Wanted: the outer shell of a benchtop centrifuge's hinged lid. It covers a liner and is what the user lifts. Millimetres from the chamber's axis; heights above the deck.

- Liner: 3.4 mm screw holes 85 in front, top face at 29.5, and 64.5 to each side, 86 behind, at 14.5, on tabs of 5 mm radius.
- A loose striker lies 112.5 in front, its top at 14.5, on a shelf that reaches 118.3. Keep it down. Its slot in the deck reaches 117.2; keep spills out.
- Window: 32 mm disc, top at 44, with a 38 mm flange below 41.5. Keep it captive.
- Hinge axis 104 behind, at 4. Fixed posts fill 11 mm round it, out to 60.3 each side. Air leaves there, 57 wide, from 12.5 up.
- Finger hollow in the housing: radius 36, centred 150 in front, at 17.
- 150 N upward pull at the front edge, lid locked.
- Height limit 69. Flame-retardant, wiped with 70% ethanol.
- 2,000 a year.

One moulding has to trap the window and striker, clear the hinges and give the fingers a hold. I choose flame-retardant PC-ABS, injection moulded with a 2.5 mm wall and parted under the finger tab.

In plan the shell is round, 110.5 mm in radius, and swells to 123 mm in front, so that its edge lies outside the striker's slot. The tab is a dome that reaches 129 mm, out over the finger hollow. Inside, the dome makes room for the striker's shelf.

The liner's rear tabs reach 112.5 mm from the axis, but the round wall's inside is at 108. A squared hood, 150 mm wide, covers them. Its back is open, 142 mm wide and up to 20 mm above the deck, for posts and air.

A 32.3 mm hole passes the window's disc but not its flange, and a peg stands over the striker.

Levered about the rear screws, the pull loads the front one with 150 x 215/171 = 189 N. Its boss is to be tested.

The part in FreeCAD (millimetres):

```python
"""Lid shell, drawn shut. The chamber's axis is z, the front is toward -y, and the deck lies at z = 176."""

import FreeCAD as App
import Part
from FreeCAD import Vector
from math import asin, cos, degrees, radians, sin, tan

PILOT = 2.3
BOSS_D = 5.8
LID_ROWS = [123, 122, 118, 114.5, 111.5] + [110.5] * 8
LID_WALL, LID_EDGE_Z, LID_PARTING_Z, LID_TOP_Z = 2.5, 177, 183, 220
LID_CROWN = [(107.5, 204, 10), (104.5, 209.5, 45), (98.5, 212.5, 78), (62, 217.5, 85), (24, LID_TOP_Z, 90)]  # radius, height, slope
TAB_AT, TAB_R, TAB_Z = Vector(0, -108, 177), 22, 183.2
HOOD_W, HOOD_Y, HOOD_Z, HOOD_GAP_Z = 150, 100, 211, 196
FLANGE_Z = 188
CEILING_Z = 203
WELL_R = 15.5
LID_SCREWS = [(0, -85, CEILING_Z), (-64.5, 86, FLANGE_Z), (64.5, 86, FLANGE_Z)]
STRIKER_Y = -112.5
STRIKER_TOP_Z = FLANGE_Z + LID_WALL
UP = Vector(0, 0, 1)


def peg(spot, d, z, height, draft=0.6):
    """A round boss or core pin, d across at z, that widens over height (negative: downward)."""
    wide = d / 2 + abs(height) * tan(radians(draft))
    return Part.makeCone(d / 2, wide, abs(height), Vector(spot[0], spot[1], z), Vector(0, 0, height))


def pilot(spot, d, z, depth):
    """Drafted hole for a tapping screw that comes from below."""
    return peg(spot, d - (depth - 4) / 50, z + depth, -depth - 1)


def block(width, depth, y, z, height, draft):
    """A block, width x depth about (0, y) at z, that narrows over height (negative: downward)."""
    w, d, inset = width / 2, depth / 2, abs(height) * tan(radians(draft))
    body = Part.makeWedge(-w, 0, -d, inset - d, inset - w, w, abs(height), d, d - inset, w - inset)
    body.rotate(Vector(0, 0, 0), Vector(1, 0, 0), 90 if height > 0 else -90)
    body.translate(Vector(0, y, z))
    return body


def ring(radii, z):
    """The right half of a closed curve, one point each 15 degrees from the front."""
    return [Vector(r * sin(radians(15 * k)), -r * cos(radians(15 * k)), z) for k, r in enumerate(radii)]


def inward(curve, by):
    """The curve moved level into the body."""
    along = [Vector(1, 0, 0), *(b - a for a, b in zip(curve, curve[2:])), Vector(-1, 0, 0)]
    return [p - t.cross(UP).normalize() * by for p, t in zip(curve, along)]


def spline(points, start, end):
    """The smooth cubic through points one unit of parameter apart, with exact end derivatives."""
    last = len(points) - 1
    slopes, ratios = [start], [0.0]
    for a, b in zip(points, points[2:]):
        ratios.append(1 / (4 - ratios[-1]))
        slopes.append(((b - a) * 3 - slopes[-1]) * ratios[-1])
    slopes.append(end)
    for k in range(last - 1, 0, -1):
        slopes[k] = slopes[k] - slopes[k + 1] * ratios[k]
    poles = [points[0], points[0] + start * (1 / 3)]
    for k in range(1, last):
        poles.append(points[k] * 2 - points[k + 1] + (slopes[k] * 2 + slopes[k + 1]) * (1 / 3))
    poles += [points[-1] - end * (1 / 3), points[-1]]
    curve = Part.BSplineCurve()
    curve.buildFromPolesMultsKnots(poles, [4] + [1] * (last - 1) + [4], [float(k) for k in range(last + 1)], False, 3)
    return curve.toShape()


def skin(*bands):
    """A solid lofted smoothly through each band of curves, with flat ends."""
    def closed(half):
        right = spline(half, Vector(half[1].x, 0, 0), Vector(-half[-2].x, 0, 0))
        return Part.Wire([right, right.mirror(Vector(0, 0, 0), Vector(1, 0, 0))])
    faces = [face for band in bands for face in Part.makeLoft([closed(c) for c in band], False, False, False, 8).Faces]
    sheet = Part.makeCompound([Part.Face(closed(bands[0][0])), *faces, Part.Face(closed(bands[-1][-1]))])
    sheet.sewShape()
    return Part.makeSolid(sheet.Shells[0])


def lid_form(wall=0):
    # the outside runs on below the edge and is trimmed level there
    inset, foot_z = (-0.2, LID_EDGE_Z - wall) if wall else (0.2, 2 * LID_EDGE_Z - LID_PARTING_Z)
    edge = ring([r - wall - inset for r in LID_ROWS], foot_z)
    widest = ring([r - wall for r in LID_ROWS], LID_PARTING_Z)
    crown = [ring([r - wall * cos(radians(slope))] * 13, z - wall * sin(radians(slope))) for r, z, slope in LID_CROWN]
    waist = inward([(a + b) * 0.5 for a, b in zip(widest, crown[0])], -0.6)
    form = skin([edge, widest], [widest, waist, crown[0]], crown[:3], crown[2:])

    plan = (HOOD_W - 2 * wall, 50 - 2 * wall, HOOD_Y - 25, LID_PARTING_Z)
    hood = block(*plan, HOOD_Z - wall - LID_PARTING_Z, 3)
    back = [e for e in hood.Edges if e.CenterOfMass.z > HOOD_Z - wall - 0.1 and e.CenterOfMass.y > HOOD_Y - 10]
    hood = hood.makeFillet(12 - wall, back)
    hood = hood.fuse(block(*plan, foot_z - LID_PARTING_Z, -1 if wall else 1))
    form = form.fuse(hood)
    if not wall:
        form = form.cut(Part.makeBox(300, 300, 10, Vector(-150, -150, LID_EDGE_Z - 10)))
    return form


def tab_dome(radius, floor):
    dome = Part.makeSphere(radius, TAB_AT, UP, degrees(asin((floor - TAB_AT.z) / radius)), 90, 360)
    dome.rotate(TAB_AT, UP, 90)
    return dome


hollow = tab_dome(TAB_R - LID_WALL, LID_PARTING_Z - 2)

room = lid_form(LID_WALL)
room = room.fuse(hollow.common(peg((0, 0), 2 * (LID_ROWS[0] - 4), LID_TOP_Z, -45)))
room = room.cut(peg((0, STRIKER_Y), 3.5, STRIKER_TOP_Z, 10))  # holds the striker down in its socket
for spot in LID_SCREWS:
    room = room.cut(peg(spot, BOSS_D, spot[2] + LID_WALL, 25))

shell = tab_dome(TAB_R, TAB_Z)
shell = shell.cut(hollow.cut(peg((0, 0), 2 * (LID_ROWS[0] + 0.1), LID_PARTING_Z - 3, 20)))
shell = shell.fuse(lid_form())
shell = shell.cut(room)
shell = shell.cut(block(HOOD_W - 8, 24, HOOD_Y + 5, HOOD_GAP_Z, -22, -3))  # open at the back for hinges and air
shell = shell.cut(peg((0, 0), 2 * WELL_R + 1.3, LID_TOP_Z + 1, -5))
for spot, depth in zip(LID_SCREWS, (8, 17, 17)):
    shell = shell.cut(pilot(spot, PILOT, spot[2] + LID_WALL, depth))

result = shell
Part.show(result)
```
